This bracket carries a drone's camera ball and rolls with it, 33° each way at most. Positions are from the ball's centre, x forward, y left. Behind, a roll motor's face at x = -27 has a 7 mm pilot and four M2 holes on a 12 mm circle. The ball is 44 mm across, with flats at y = ±14, and tilts about y. Its 22 x 9 mm motor fills y = -14 to -23, with M2 holes on a 12 mm circle in its foot. Opposite, a 3 mm pin reaches y = 18.2; it must run free and catch the ball in a crash. An M3 stop screw stands there 8 mm from the axis, up and back at 150° from x. Leads pass from one motor's hollow shaft to the other's. A round belly, 133 mm across, is centred at x = -85, its top 22.5 mm down. The ball weighs 30 g, 3 N in a tumble. Sun and rain; 120 a year.

A U-shaped bracket in ASA, which stands sun, is printed on its back with both cheeks upright. That puts the layers across the cheeks' bending, so I check it: 3 N sideways at 23 mm on the near cheek, which holds the ball, gives about 2 MPa on the 14 x 4 mm or so left beside the lead channel. Inner corners of 6 mm radius help.

The tilt motor's foot slides into a half-round seat, 1.5 mm deep, on the near cheek. A 4 mm channel takes the leads from the back into that cheek, where a screwed cover can close it.

The ball runs on its motor's bearings alone. The far cheek's hole is 4.2 mm round the 3 mm pin, so it can't bind, yet catches the pin after 0.6 mm. Beside it, a 3.95 mm hole takes a melted-in insert for the stop screw.

The lower near corner is cut away to pass the belly at full roll.

CAD program (CadQuery, mm):

```python
"""Yoke."""

from math import acos, cos, radians, sin
import cadquery as cq

M2_CLEAR = 2.2
M2_HEAD_ROOM = 4.4
INSERT_D = 3
M3_INSERT_HOLE = 3.95
PRINT_GAP = 0.2
BALL_HALF_W = 14
GIMBAL_D, GIMBAL_H, GIMBAL_BORE, GIMBAL_PCD, GIMBAL_WALL, GIMBAL_PILOT = 22, 9, 5, 12, 2, (7, 1)
YOKE_BACK, YOKE_T, YOKE_END_R, YOKE_BACK_H, YOKE_CORNER = 27, 4, 12.5, 19, 6
YOKE_NEAR, YOKE_FAR = BALL_HALF_W + GIMBAL_H, BALL_HALF_W + 1
YOKE_SEAT, YOKE_CHANNEL, YOKE_LEAD_IN, YOKE_RELIEF_X = 1.5, 4, 1, -16
ROLL_STOP = 33
COVER_SCREWS = [(-12, 6.5), (-12, -6.5)]
PIVOT_HOLE = 4.2
STOP_R = 8
STOP_ANGLE = 150


def turned(angle, x, y):
    """The point x, y turned about the origin."""
    return x * cos(radians(angle)) - y * sin(radians(angle)), x * sin(radians(angle)) + y * cos(radians(angle))


GIMBAL_SCREWS = [turned(angle, GIMBAL_PCD / 2, 0) for angle in (45, 135, 225, 315)]
STOP_AT = turned(STOP_ANGLE, STOP_R, 0)  # in x and z


def yoke_side():
    """The cheeks' outline, in x and z."""
    lean = acos((YOKE_END_R - YOKE_BACK_H / 2) / YOKE_BACK)
    touch = (-YOKE_END_R * cos(lean), YOKE_END_R * sin(lean))
    return (
        cq.Sketch()
        .circle(YOKE_END_R)
        .polygon([touch, (-YOKE_BACK, YOKE_BACK_H / 2), (-YOKE_BACK, -YOKE_BACK_H / 2), (touch[0], -touch[1]), touch])
        .clean()
    )


back = cq.Workplane("YZ", origin=(-YOKE_BACK, 0, 0))
near = cq.Workplane("XZ", origin=(0, -YOKE_NEAR - YOKE_T, 0))
far = cq.Workplane("XZ", origin=(0, YOKE_FAR + YOKE_T, 0))

height = 2 * (YOKE_END_R + 1)
inside = (
    cq.Workplane("XY", origin=(YOKE_T, 0, 0))
    .box(2 * YOKE_BACK, YOKE_NEAR + YOKE_FAR, height, centered=(False, True, True))
    .edges("|Z and <X")
    .fillet(YOKE_CORNER)
)
yoke = (
    cq.Workplane("XY")
    .box(2 * YOKE_BACK, YOKE_NEAR + YOKE_FAR + 2 * YOKE_T, height, centered=(False, True, True))
    .edges("|Z and <X")
    .chamfer(YOKE_CORNER - 1)
    .cut(inside)
    .translate((-YOKE_BACK, (YOKE_FAR - YOKE_NEAR) / 2, 0))
    .intersect(cq.Workplane("XZ").placeSketch(yoke_side()).extrude(2 * YOKE_BACK, both=True))
)
yoke = (
    yoke.edges("%CIRCLE")
    .filter(lambda edge: abs(edge.Center().y - YOKE_FAR) < 0.01)
    .chamfer(YOKE_LEAD_IN / 2)
)

# the tilt motor's foot slides into this half-round seat
seat = (
    yoke_side()
    .push([(-YOKE_BACK / 2, 0)])
    .rect(YOKE_BACK - 2 * YOKE_T, 2 * YOKE_END_R, mode="i")
    .reset()
    .circle((GIMBAL_D + PRINT_GAP) / 2, mode="s")
)
yoke = yoke.union(cq.Workplane("XZ", origin=(0, -YOKE_NEAR, 0)).placeSketch(seat).extrude(-YOKE_SEAT))

corner = (YOKE_RELIEF_X, -YOKE_NEAR - YOKE_T, -(YOKE_END_R + YOKE_BACK_H / 2) / 2)  # relieved to clear the belly at full roll
relief = cq.Plane(origin=corner, normal=(-0.45, -sin(radians(ROLL_STOP)), -cos(radians(ROLL_STOP))))
yoke = yoke.cut(cq.Workplane(relief).rect(200, 200).extrude(100))

yoke = yoke.union(back.circle(GIMBAL_D / 2 + 0.5).extrude(YOKE_T))
yoke = yoke.cut(back.circle((GIMBAL_PILOT[0] + PRINT_GAP) / 2).extrude(YOKE_T))
yoke = yoke.cut(back.pushPoints(GIMBAL_SCREWS).circle(M2_CLEAR / 2).extrude(YOKE_T))
yoke = yoke.cut(
    back.workplane(offset=GIMBAL_WALL, origin=(-YOKE_BACK, 0, 0))
    .pushPoints(GIMBAL_SCREWS)
    .circle(M2_HEAD_ROOM / 2)
    .extrude(YOKE_T)
)

# cable channel from the roll motor into the cheek
x = GIMBAL_WALL - 0.6 - YOKE_BACK
yoke = yoke.cut(
    cq.Workplane("XY")
    .polyline([(x, 0), (x, -19), (-19.5, -YOKE_NEAR - 2), (-19.5, -YOKE_NEAR - YOKE_T), (-14, -YOKE_NEAR - YOKE_T), (-14, -YOKE_NEAR),
               (-10, -YOKE_NEAR), (-10, 0)])
    .close()
    .extrude(YOKE_CHANNEL / 2, both=True)
)

# room for screw heads and cable under the cover
yoke = yoke.cut(
    near.circle(GIMBAL_PCD / 2 + M2_HEAD_ROOM / 2)
    .extrude(GIMBAL_WALL - YOKE_T)
    .union(near.moveTo(-15 / 2, 0).rect(15, YOKE_CHANNEL).extrude(GIMBAL_WALL - YOKE_T))
)
yoke = yoke.cut(near.circle(GIMBAL_BORE / 2 + 0.5).extrude(-YOKE_T - 1))
yoke = yoke.cut(near.pushPoints(GIMBAL_SCREWS).circle(M2_CLEAR / 2).extrude(-YOKE_T - 1))
yoke = yoke.cut(near.pushPoints(COVER_SCREWS).circle(INSERT_D / 2).extrude(-YOKE_T - 1))

# the ball runs on its motor's bearings alone; the pivot screw stands free here, and takes a crash's load
yoke = yoke.cut(far.circle(PIVOT_HOLE / 2).extrude(YOKE_T))
yoke = yoke.cut(far.pushPoints([STOP_AT]).circle(M3_INSERT_HOLE / 2).extrude(YOKE_T))

result = yoke
```
